- Bright trim plate on the sloping front of a robot's console. It frames a small status lamp.
- Datum: the 4 mm hole for the lamp's lead in the console's face; u across, v up the slope.
- The flat face behind it is bounded below at v −85, at the sides by recesses running from u ±115 at v −85 to ±137 at v −22, and above by a rounded edge that begins at v 10 between u ±100 and falls to v −2 at u ±136.
- The lamp, 12 × 7 mm and 1.5 thick, is stuck over the hole; its lead is 2.5 mm.
- No load beyond wiping with household cleaner.
- 300 a year.

The plate only has to look even and stay flat, so it is cut from 1 mm acrylic sheet by laser, which leaves a clean edge and needs no tool. The cut also leaves stress in the edges, and a cleaner with alcohol can craze them; so the plates are annealed for two hours at 80 °C and cooled slowly before the tape goes on. It is thin enough to sit as trim on the console, and tape over its whole back carries it.

The outline follows the face behind it: 216 mm wide at the bottom, 258 at the widest and 204 at the top, measured between sharp corners, and 84 mm high. With its corners rounded the plate is 254.5 mm at the widest. That leaves at least 5 mm of the console visible all round, so a small error in placing does not show as an overhang. Corners have radii of 9 to 20 mm.

The lamp belongs at the crown, so its 4 mm hole lies only 2.7 mm from the upper edge. That strip would be weak on its own; the tape behind it supports it.

The part in CadQuery (millimetres):

```python
"""Console face. x is the brief's u, y is its v plus 199.1, and the taped back lies on z = 0."""

import math
import cadquery as cq

KNEE_Z = 864
LEAN = 50
PANEL_T = 1
CONSOLE_FACE = [(108, 941, 9), (129, 982, 10), (102, 995, 20)]


def up_brow(z):
    return (z - KNEE_Z) / math.cos(math.radians(LEAN))


half = [(x, up_brow(z)) for x, z, r in CONSOLE_FACE]
face = (
    cq.Workplane("XY")
    .polyline(half + [(-x, y) for x, y in reversed(half)])
    .close()
    .extrude(PANEL_T)
)
for x, z, r in CONSOLE_FACE:
    face = face.edges("|Z").filter(lambda e: abs(e.Center().y - up_brow(z)) < 0.01).fillet(r)

face = (
    face.faces(">Z")
    .workplane(origin=(0, up_brow(CONSOLE_FACE[-1][1] - 3), 0))
    .hole(4)
)

result = face
```
